Beginners land their quadcopters upside down. This part stands on the roof plate, meets the ground first and keeps the blow off the camera.

Its origin is on top of the roof, midway between two M3 screws at x = ±10 that go down into posts; their button heads are 5.7 mm across. Forward is −y. The roof's nose ends 6.8 mm ahead, notched in the middle back to about 3.6 mm. A camera lens is centred 11.1 mm ahead and 6.4 mm below the origin and looks 45 degrees up, so its view must stay open.

The craft weighs 450 g and may drop 10 cm onto this part. Above 45 mm it no longer fits the transport case. The whole frame has to stay under 85 g. We make 500 a year.

The drop brings 0.45 × 9.81 × 0.1 = 0.44 J, which a stiff part would pass on as a sharp blow. I use TPU, injection moulded, and let it bend. With 6 mm of give the peak is about 150 N, an estimate to be tested.

Two leaning walls, 2 mm thick, spread from a rounded tip 35 mm up to a foot that spans both screws. The load thus runs down toward the posts. A 1.4 mm rib stands between the walls and steadies them. The arch is open to the front and leans back, out of the camera's view, and its foot is notched over the lens.

Near the tip the pockets would be under 1.5 mm wide, too thin for the mould's steel, so they are filled.

The screws clamp a 2 mm flange. Each wall is relieved round the screw's head, which can then bed in the foot.

CAD program (CadQuery, mm):

```python
"""Fin. Props up an upturned craft: two leaning walls and a rib on a foot."""

import cadquery as cq

STANDOFF_X = 10
M3_CLEAR = 3.2
HEAD_ROOM_D = 6
FLANGE_T = 2
FIN_WALL = 2
FIN_ROWS = [(0, 8.3, 10.9, 13, -4.3, 0.8), (3, 7.9, 11.4, 13.8, -2.3, 0.7), (6, 7.4, 11.8, 13.4, 0.3, 0.5), (10, 6.6, 12.4, 11.9, 3.1, 0.3),
            (15, 5.6, 13, 9.7, 5.4, 0.2), (21, 4.1, 13.8, 7, 7.5, 0.1), (28, 2.3, 14.7, 3.7, 9.4, 0.1), (35.5, 0.2, 15.6, 0.3, 11.2, 0.1)]
FIN_H, FIN_TIP_R = 35, 4
FIN_FOOT = [(0, -1.5, 8), (7, -6.7, 0.6), (8.5, -5.2, 1), (13, -5.2, 0), (11.8, 3.5, 0), (8.3, 11.8, 0)]
FIN_TOE = [(-3, 2.6), (-7, 0.6)]  # the slope of the foot's front edge, as (y, z)
FIN_PAD_REAR, FIN_PAD_FRONT = (3.8, 3.6), (7.4, 2.2)  # half width, height
FIN_SEAT_D, FIN_SEAT_H = 4, 4  # each wall gives way to a screw's head, which then beds in its foot
FIN_RIB_T = 1.4
FIN_RIB_FRONT = [(2.3, 1), (7.3, 14), (11.4, 35.5)]
FIN_RIB_REAR = [(15.8, 35.5), (11.5, 1)]
FIN_CROWN_Y, FIN_CROWN_Z, FIN_CROWN_LEAN = 14.3, 24, 42  # solid above this slope, where the pockets would be under 1.5 wide
FIN_CROWN_BACK = 1.5  # behind the walls' front ends
STANDOFF_PAIR = [(STANDOFF_X, 0), (-STANDOFF_X, 0)]


def both_sides(half):
    """The corners of a half on +x, then those of its mirror image."""
    return half + [(-x, *rest) for x, *rest in reversed(half) if x]


def outline(corners):
    """A face with straight sides, each corner rounded to its own radius."""
    points = [c[:2] for c in corners]
    shape = cq.Sketch().polygon(points + points[:1])
    for x, y, radius in corners:
        if radius:
            shape = shape.reset().vertices(cq.NearestToPointSelector((x, y, 0))).fillet(radius)
    return shape.reset()


def fin_section(z, rear_x, rear_y, front_x, front_y, bow):
    """A wall's outline at height z: a slot along an arc."""
    rear, front = cq.Vector(rear_x, rear_y, z), cq.Vector(front_x, front_y, z)
    arc = cq.Edge.makeThreePointArc(rear, (rear + front) * 0.5 + cq.Vector(bow, 0, 0), front)
    places = [arc.positionAt(t) for t in (0, 0.5, 1)]
    along = [arc.tangentAt(t) * (FIN_WALL / 2) for t in (0, 0.5, 1)]
    across = [a.cross(cq.Vector(0, 0, 1)) for a in along]
    outer = [p + a for p, a in zip(places, across)]
    inner = [p - a for p, a in zip(places, across)]
    return cq.Wire.assembleEdges([
        cq.Edge.makeThreePointArc(*outer),
        cq.Edge.makeThreePointArc(outer[2], front + along[2], inner[2]),
        cq.Edge.makeThreePointArc(*reversed(inner)),
        cq.Edge.makeThreePointArc(inner[0], rear - along[0], outer[0]),
    ])


rear_y, front_y, height = FIN_FOOT[-1][1], FIN_FOOT[1][1], FIN_ROWS[-1][0]

plan = outline(both_sides(FIN_FOOT))
toe = (
    cq.Workplane("YZ")
    .polyline([*FIN_TOE, (FIN_TOE[1][0], height)])
    .close()
    .extrude(height, both=True)
)
foot = (
    cq.Workplane("XZ", origin=(0, rear_y, 0))
    .rect(2 * FIN_PAD_REAR[0], FIN_PAD_REAR[1], centered=(True, False))
    .workplane(offset=rear_y - front_y, origin=(0, rear_y, 0))
    .rect(2 * FIN_PAD_FRONT[0], FIN_PAD_FRONT[1], centered=(True, False))
    .loft()
    .intersect(cq.Workplane("XY").placeSketch(plan).extrude(height))
    .union(cq.Workplane("XY").placeSketch(plan).extrude(FLANGE_T))
    .cut(toe)
)

crown_sections = [
    cq.Wire.makePolygon(
        [
            cq.Vector(-1, nose_y + FIN_CROWN_BACK, z),
            cq.Vector(nose_x, nose_y + FIN_CROWN_BACK, z),
            cq.Vector(back_x, back_y - FIN_WALL / 4, z),
            cq.Vector(-1, back_y - FIN_WALL / 4, z),
        ],
        close=True,
    )
    for z, back_x, back_y, nose_x, nose_y, _ in FIN_ROWS[-3:]
]
above_slope = (
    cq.Workplane("XY", origin=(0, FIN_CROWN_Y, FIN_CROWN_Z))
    .transformed(rotate=(-FIN_CROWN_LEAN, 0, 0))
    .rect(2 * height, 2 * height)
    .extrude(height)
)
crown = cq.Workplane(obj=cq.Solid.makeLoft(crown_sections, True)).intersect(above_slope)

rib = (
    cq.Workplane("YZ")
    .moveTo(*FIN_RIB_FRONT[0])
    .threePointArc(*FIN_RIB_FRONT[1:])
    .lineTo(*FIN_RIB_REAR[0])
    .lineTo(*FIN_RIB_REAR[1])
    .close()
    .extrude(FIN_RIB_T / 2, both=True)
)

right_half = cq.Workplane("XY").box(height, 2 * height, 3 * height, centered=(False, True, True))
tip_plane = cq.Workplane("XZ", origin=(0, 0, FIN_H - FIN_TIP_R))
tip = (
    tip_plane.rect(4 * FIN_TIP_R, 2 * FIN_TIP_R, centered=(True, False))
    .extrude(height, both=True)
    .cut(
        cq.Workplane("XZ", origin=(0, 0, FIN_H - FIN_TIP_R))
        .circle(FIN_TIP_R)
        .extrude(height, both=True)
    )
)

screw_holes = cq.Workplane("XY").pushPoints(STANDOFF_PAIR).circle(M3_CLEAR / 2).extrude(FLANGE_T)
seat = cq.Solid.makeCone(HEAD_ROOM_D / 2, FIN_SEAT_D / 2, FIN_SEAT_H)
seats = (
    cq.Workplane("XY", origin=(0, 0, FLANGE_T))
    .pushPoints(STANDOFF_PAIR)
    .eachpoint(lambda loc: seat.moved(loc), True)
)

fin = (
    cq.Workplane(obj=cq.Solid.makeLoft([fin_section(*row) for row in FIN_ROWS]))
    .union(crown)
    .union(rib)
    .intersect(right_half)
    .cut(tip)
    .mirror("YZ", union=True)
    .union(foot)
    .cut(screw_holes)
    .cut(seats)
)

result = fin
```
